This connector joins two sections of a trampoline's ring at a place where a net pole also stands. The datum is the crossing of the ring's axis and the pole socket's vertical axis.

- Two ring tubes, 42 mm outside, enter from opposite sides and butt at the datum. One slips in by hand with about 0.6 mm of play, and at least 50 mm of it must be held. Both tubes are coped where they butt, each to half of a 35.4 mm hole through top and bottom, so that they clear the socket.
- Both tubes are straight for 70 mm from the datum. A 1.5 mm plate is welded over each end of the connector within that length.
- A vertical socket tube, 35 mm outside, passes right through and is welded at the top.
- A leg tube, 38 mm outside, seats squarely on the underside round the socket. Two braces are welded there, reaching 62.5 mm from the datum along the ring.
- Loads: 1,125 N down into the leg, and 230 N·m from the pole, tipping it outward.
- Outdoors all year; 300,000 a year.

A round tube has to slide in sideways while a leg seats flat underneath, which suits square steel tube. At 48 mm outside with a 2.7 mm wall, the bore is 42.6 mm and gives the ring tube its 0.6 mm of play. The corners have a 4.5 mm radius, so the underside keeps a flat 39 mm wide, just enough for the 38 mm leg.

The length is 130 mm. That holds 65 mm of each ring tube, leaves room for the end plates within the straight 70 mm, and gives the braces a landing out to 62.5 mm.

A 35.4 mm hole goes through top and bottom in one cut, so both openings line up and the socket drops in with 0.4 mm to spare. It leaves only 6.3 mm of the box's width on each side of the socket, which is one reason for the thick wall. The box is sawn from galvanised tube, cut through and tumbled, and the welds need zinc paint afterwards.

The model, in CadQuery:

```python
"""Pole box. Y runs along the ring and Z up. The origin is the middle of the box, 0.3 above the datum, since the ring tubes lie on the floor of the bore."""

import cadquery as cq

BOX = 48
BOX_WALL = 2.7
BOX_CORNER = 4.5
BOX_L = 130
BOX_BORE = BOX - 2 * BOX_WALL
SOCKET_HOLE_D = 35.4


def make_tee_box():
    outer = cq.Workplane("XY").box(BOX, BOX_L, BOX).edges("|Y").fillet(BOX_CORNER)
    bore = (
        cq.Workplane("XY")
        .box(BOX_BORE, BOX_L, BOX_BORE)
        .edges("|Y")
        .fillet(BOX_CORNER - BOX_WALL)
    )
    return outer.cut(bore)


result = (
    make_tee_box()
    .faces(">Z")
    .workplane(origin=(0, 0, 0))
    .hole(SOCKET_HOLE_D)
)
```
